The pilot of a slow, open-sided aircraft looks out through a fixed clear roof, which also ties the tops of the two side panels together. With the datum on the ground under the craft's middle, the roof line is 1,168 mm high at 1,080 ahead, 1,390 at 600 ahead, 1,558 at the middle, 1,582 at 450 aft and 1,506 at 1,040 aft. The side panels are of 1.6 mm ASA; their top edges run 252 mm either side of the centreline and follow the same rounded outline, about 60 mm below the crown at the middle; the nose cover ends 1,110 ahead and the rear cover begins 1,075 aft. It stands in sun and frost and sees 3.3 g on landing. We build five aircraft a year.

It has to be clear, curved both ways and over 2 m long, so I form it from acrylic sheet. The depth of the draw matters most, since it thins the sheet. Formed as it sits on the craft, the low front corners would make the draw about 540 mm. Tilted by 10 degrees so that both ends lie level, it is about 330 mm. A 4.5 mm sheet then ends near 2.7 mm, and the screen weighs about 4.4 kg.

It reaches 272 mm either side, so it laps 20 mm over each side panel, with eight screws a side. Acrylic grows with heat and cracks if it is held tight, so the M5 screws get 6.5 mm holes, and each end stops 3 mm short of its cover. Toward the ends round holes would be too small: ASA grows about 0.025 mm more per metre and degree than acrylic, so at the end screws, 1.05 m from the middle, 40 degrees of heat or frost shift the panel by about 1.05 mm against 0.75 mm of play. So the six outer holes on each side are slots, 6.5 mm wide and 10 mm long, along the craft, which leave 2.5 mm each way; the two nearest the middle are round and keep the screen in its place. The ends are routed as three arcs each after forming, which gives the router a simple path along a curved edge.

The part in FreeCAD (millimetres):

```python
"""Canopy. A fixed screen that ties the tops of the two side panels together; the pilot boards through the open sides.

x to the craft's left, y aft, z up from the datum on the ground. The result lies level, as it is formed: it is turned by -10 degrees about the x axis through the datum, which lifts its front.
"""

import math
import FreeCAD as App
import Part
from FreeCAD import Vector

POD = [(-1560, 12, 562, 622, 592, 2.4, 2.2, 0), (-1550, 54, 522, 684, 586, 2.7, 2.5, 2), (-1516, 116, 478, 750, 572, 2.9, 3, 10), (-1416, 220, 410, 876, 560, 3.5, 4.2, 20),
       (-1258, 279, 322, 1034, 576, 4.9, 6.2, 14), (-1080, 298, 262, 1168, 612, 7, 8, 0), (-600, 306, 224, 1390, 680, 10.4, 9, 0), (0, 308, 212, 1558, 728, 12, 9, 0),
       (450, 307, 208, 1582, 768, 12, 9, 0), (1040, 298, 224, 1506, 815, 12, 9, 0), (1255, 281, 262, 1434, 845, 10, 7, 0), (1345, 226, 370, 1312, 845, 7, 5, 0),
       (1378, 118, 600, 1090, 845, 4, 3, 0), (1385, 26, 790, 900, 845, 2.8, 2.5, 0)]
CROWN, BONNET_W = 2.8, 0.66  # roundness of the roof; the bonnet's share of the width
LAP_GAP = 0.1
LAP_IN = -3.5
COWL_Y = -1110
HOOD_Y = 1075
CANOPY_X = 272
CANOPY_T, CANOPY_RAKE = 2.7, 10  # drawn from 4.5 sheet; it is formed lying level, which keeps the draw shallow
CANOPY_GAP, CANOPY_ARCS = 3, (180, 240)  # each end is routed as three arcs, which meet at the first x and run through the second
SIDE_X = 252
CANOPY_SCREWS, CANOPY_HOLE, CANOPY_SLOT = (-1070, -800, -500, -200, 100, 400, 700, 1035), 6.5, 10  # the slots leave an M5 screw 2.5 each way along the craft for growth
SIDE_OUT = LAP_IN - LAP_GAP  # the side panels lie under cowl, hood, belly and canopy, whose inner faces are one surface
X = Vector(1, 0, 0)
Y = Vector(0, 1, 0)
Z = Vector(0, 0, 1)
BOTH = (1, -1)


def drills(holes):
    """What a list of holes (mouth, direction, diameter, depth) takes away."""
    return [Part.makeCylinder(d / 2, depth + 1, mouth - way, way) for mouth, way, d, depth in holes]


def slot(mouth, way, width, depth):
    """What a slot along the craft takes away, to the depth on both sides of its mouth."""
    along = way.cross(X).normalize()
    across = way.cross(along)
    base = mouth - way * depth
    r = width / 2
    a = CANOPY_SLOT / 2 - r
    p1, p2 = base + along * a - across * r, base + along * a + across * r
    p3, p4 = base - along * a + across * r, base - along * a - across * r
    edges = [Part.Arc(p1, base + along * (a + r), p2).toShape(), Part.LineSegment(p2, p3).toShape(),
             Part.Arc(p3, base - along * (a + r), p4).toShape(), Part.LineSegment(p4, p1).toShape()]
    return Part.Face(Part.Wire(edges)).extrude(way * (2 * depth))


def even_rows(rows, count):
    """Rows at even steps, on curves that pass through the given ones and never overshoot them."""
    steps = [math.hypot(b[0] - a[0], max(abs(v - u) for u, v in zip(a[1:4], b[1:4]))) for a, b in zip(rows, rows[1:])]
    rates = [[(v - u) / h for u, v in zip(a, b)] for a, b, h in zip(rows, rows[1:], steps)]
    slopes = [rates[0], *([2 * p * q / (p + q) if p * q > 0 else 0 for p, q in zip(a, b)] for a, b in zip(rates, rates[1:])), rates[-1]]
    out = []
    for i in range(count):
        s, k = i * sum(steps) / (count - 1), 0
        while k < len(steps) - 1 and s > steps[k]:
            s, k = s - steps[k], k + 1
        t, h = s / steps[k], steps[k]
        out.append([(1 + 2 * t) * (1 - t) ** 2 * a + t * (1 - t) ** 2 * h * p + t * t * (3 - 2 * t) * b + t * t * (t - 1) * h * q for a, b, p, q in zip(rows[k], rows[k + 1], slopes[k], slopes[k + 1])])
    return out


def pod_section(y, half, belly, crown, mid, above, below, bonnet, count=72):
    """Points round the pod at y, from the keel: flat flanks, a crowned roof and the raised bonnet."""
    points = []
    for k in range(count):
        c, s = math.sin(2 * math.pi * k / count), -math.cos(2 * math.pi * k / count)
        a, b, high = (CROWN, above, crown - mid) if s > 0 else (below, below, mid - belly)
        r = 1
        for _ in range(8):
            p, q = abs(r * c) ** a, abs(r * s) ** b
            r *= (p + q) ** (-(p + q) / (a * p + b * q))
        rise = bonnet / (1 + math.exp(20 * (abs(r * c) - BONNET_W))) if s > 0 else 0
        points.append(Vector(half * r * c, y, mid + high * r * s + rise))
    return points


def pod(offset):
    """The pod as one solid, its surface moved outward by offset."""
    rings, wires = [pod_section(*row) for row in even_rows(POD, 56)], []
    for i, ring in enumerate(rings):
        if 0 < i < len(rings) - 1:
            ring = [p + (rings[i + 1][k] - rings[i - 1][k]).cross(ring[(k + 1) % len(ring)] - ring[k - 1]).normalize() * offset for k, p in enumerate(ring)]
        else:
            ring = [p + Y * (offset if i else -offset) for p in ring]
        curve = Part.BSplineCurve()
        curve.interpolate(Points=ring, PeriodicFlag=True, Parameters=[float(k) for k in range(len(ring) + 1)])
        wires.append(Part.Wire([curve.toShape()]))
    return Part.makeLoft(wires, True, False, False, 8)


def skin_point(body, start, way):
    """Where a line from start, inside the pod, leaves it, and the outward normal there."""
    inside = body.common(Part.makeLine(start, start + way * 1000))
    point = max((v.Point for v in inside.Vertexes), key=lambda p: p.dot(way))
    face = next(f for f in body.Faces if isinstance(f.Surface, Part.BSplineSurface))
    return point, face.normalAt(*face.Surface.parameter(point))


side_pod, inner_pod, outer_pod = pod(SIDE_OUT), pod(LAP_IN), pod(LAP_IN + CANOPY_T)


def flank(y, z, side=1):
    """A point of the side panel's outer face, and its normal."""
    return [Vector(side * v.x, v.y, v.z) for v in skin_point(side_pod, Vector(0, y, z), X)]


def canopy_seam():
    """The screws along the middle of the canopy's lap."""
    return [(y, skin_point(side_pod, Vector((SIDE_X + CANOPY_X) / 2, y, 900), Z)[0].z) for y in CANOPY_SCREWS]


def flank_holes(spots, sides=BOTH, d=CANOPY_HOLE):
    """Holes square to the flank, through both layers of a lap."""
    return [(p + n * 3, n * -1, d, 10) for side in sides for p, n in (flank(y, z, side) for y, z in spots)]


def canopy_ends():
    """Points along the front and the rear edge, clockwise, as the canopy lies level."""
    half = (*CANOPY_ARCS, CANOPY_X)
    xs = (*[-x for x in half[::-1]], 0, *half)
    level = App.Rotation(X, -CANOPY_RAKE)
    return [[level.multVec(skin_point(inner_pod, Vector(way * x, y, 900), Z)[0]) for x in xs] for way, y in ((-1, COWL_Y + CANOPY_GAP), (1, HOOD_Y - CANOPY_GAP))]


front, rear = [[Vector(p.x, p.y, 1100) for p in end] for end in canopy_ends()]
outline = []
for end, other in ((front, rear), (rear, front)):
    for k in (0, 2, 4):
        outline.append(Part.Arc(*end[k:k + 3]).toShape())
    outline.append(Part.LineSegment(end[-1], other[0]).toShape())
zone = Part.Face(Part.Wire(outline)).extrude(Z * 600).rotated(Vector(0, 0, 0), X, CANOPY_RAKE)
screen = outer_pod.common(zone).cut(inner_pod)

seam = canopy_seam()
cuts = drills(flank_holes(seam[3:5]))  # the two nearest the middle
cuts += [slot(*hole) for hole in flank_holes(seam[:3] + seam[5:])]
canopy = screen.cut(cuts)

result = canopy.rotated(Vector(0, 0, 0), X, -CANOPY_RAKE)
Part.show(result)
```
